Lower piston of a small two-piston air gripper, with the rod that works the fingers. 0.1 to 0.6 MPa; 104 N down, 121 N up; 6,000 a year.

Heights from the crown in its top position:
- Bore 16 mm. Stroke 2.91 mm downward.
- A second piston with a 6 mm bore and a rod seal slides on the rod. A urethane washer, 5.4 × 11 × 1 mm, lies between the two pistons.
- The rod end's shoulder sits at +12.35 mm. It has an M3 stud 6 mm long.
- At the bottom the piston lands on another washer, 11 mm across, whose top is at −11.1 mm.
- Lifting air enters through a 1.5 mm hole in the bore's wall, centred at −7.2 mm. No seal may cross it, and the air must reach the underside even when the piston is down.
- Closing air enters between the pistons from a groove round the bore, which with its sloped edges runs from −0.8 to +1.4 mm. No seal may cross that either.
- It carries a split magnet ring, 14.4 × 10 × 2.9 mm.
- It is screwed to the rod end from below.

Piston and rod are one turned piece of 6061, hard anodised, so there is no joint to leak. The rod is 5.92 mm across and tapped M3, 7 mm deep. A neck of 5.4 mm at its root holds the washer.

The O-ring must stay above the air hole, whose top edge is at −6.45 mm. I put its groove 1 to 3 mm below the crown, so at the bottom of the stroke it ends at −5.9 mm. At the top it stays 0.2 mm below the closing air's groove. The groove is 13.3 mm across: a 1.5 mm cord in 1.35 mm of room is squeezed 10%, enough to seal with little friction at 0.1 MPa. The magnet's groove lies below it.

Under the magnet the piston is only 14.6 mm across, so air passes down beside it. A slot in the underside, 12.5 mm long and 1.5 mm wide, does two jobs. It takes the driver, and it reaches past the 11 mm washer to let the air in beneath a seated piston.

CAD program (build123d, mm):

```python
"""Piston A. Lower piston and plain rod in one, in its top position. z = 0 is the base of the gripper's body, so the crown is at z = 19.2. Air passes the narrower skirt to reach its underside."""

from math import cos, radians, tan
from build123d import *

lead_in = 0.3
bore_d = 16
clip_z = 1.5
pivot_x, pivot_z = 8.25, 44.3
open_angle, closed_angle = 15, -5
swing = open_angle - closed_angle
arm_drop = 6.6
stroke_a = 2 * pivot_x * tan(radians(swing / 2))
centre_z = pivot_z - arm_drop / cos(radians(swing / 2)) + stroke_a / 2
piston_d, rod_d, land, guide_land = 15.9, 6, 1, 1.2
seal_groove_d, seal_groove_w = 13.3, 2  # the moving seals are squeezed only a tenth, so that the fingers start at 0.1 MPa
rod_play = 0.08  # 0.03 once rod and guide are hard anodised
rod_lead, rod_lead_l, rod_thread = 0.3, 0.8, (3, 7, 8.5, 3.3)
skirt_d, drive_slot_l, drive_slot_w, drive_slot_deep = 14.6, 12.5, 1.5, 1.2
magnet_id = 10
magnet_groove_w = 3
bumper_id = 5.4
bumper_t = 1
piston_a_top = 19.2
seal_a_z = piston_a_top - land - seal_groove_w
magnet_z = seal_a_z - guide_land - magnet_groove_w
rod_fork_deep = 5.6
rod_end_base = 1.9
pin_height = rod_end_base + rod_fork_deep
rod_top = centre_z - pin_height
clip_t = 1
cap_h = 5.1
nest_deep = 0.5
cap_z = clip_z + clip_t
nest_z = cap_z + cap_h - nest_deep
piston_a_z = nest_z + bumper_t + stroke_a
LOW = (Align.CENTER, Align.CENTER, Align.MIN)
PITCH = {2: 0.4, 2.5: 0.45, 3: 0.5, 4: 0.7, 5: 0.8}


def turned(points):
    """A solid of revolution about Z from (radius, height) corners."""
    with BuildPart() as part:
        with BuildSketch(Plane.XZ):
            with BuildLine():
                Polyline(*points, close=True)
            make_face()
        revolve(axis=Axis.Z)
    return part.part


def rims(part, d, *heights):
    """The round edges of that diameter at those heights."""
    return [e for e in part.edges().filter_by(GeomType.CIRCLE) if abs(2 * e.radius - d) < 1e-3 and any(abs(e.arc_center.Z - z) < 1e-3 for z in heights)]


def ring_groove(z, width, root_d):
    """Cuts a groove round the outside of the piece that is being built."""
    with BuildSketch(Plane.XY.offset(z)) as room:
        Circle(bore_d)
        Circle(root_d / 2, mode=Mode.SUBTRACT)
    extrude(Plane.XY.offset(z) * room.sketch_local, amount=width, mode=Mode.SUBTRACT)


def tapped_hole(d, thread_deep, drill_deep, sink):
    """The room of a blind tapped hole under z = 0, with its countersink and the point of a 140 degree drill."""
    core = (d - PITCH[d]) / 2
    return turned([(0, 0), (sink / 2, 0), (d / 2, (d - sink) / 2), (d / 2, -thread_deep), (core, -thread_deep),
                   (core, -drill_deep), (0, -drill_deep - core * tan(radians(20)))])


rod, socket = (rod_d - rod_play) / 2, tapped_hole(*rod_thread)
stem = turned([(0, piston_a_top), (rod, piston_a_top), (rod, rod_top - rod_lead_l), (rod - rod_lead, rod_top), (0, rod_top)])
with BuildPart() as piston:
    for d, low, high in ((skirt_d, piston_a_z, magnet_z), (piston_d, magnet_z, piston_a_top)):
        with Locations((0, 0, low)):
            Cylinder(d / 2, high - low, align=LOW)
    add(stem)
    chamfer(rims(piston, skirt_d, piston_a_z) + rims(piston, piston_d, piston_a_top), lead_in)
    ring_groove(magnet_z, magnet_groove_w, magnet_id)
    ring_groove(seal_a_z, seal_groove_w, seal_groove_d)
    ring_groove(piston_a_top, bumper_t, bumper_id)
    with Locations((0, 0, rod_top)):
        add(socket, mode=Mode.SUBTRACT)
    # A driver in this slot screws the piston onto the rod end; the slot reaches past the washer on which the piston lands, and lets air in beneath the piston
    with BuildSketch(Plane.XY.offset(piston_a_z)):
        SlotOverall(drive_slot_l, drive_slot_w)
    extrude(amount=drive_slot_deep, mode=Mode.SUBTRACT)

result = piston.part
```
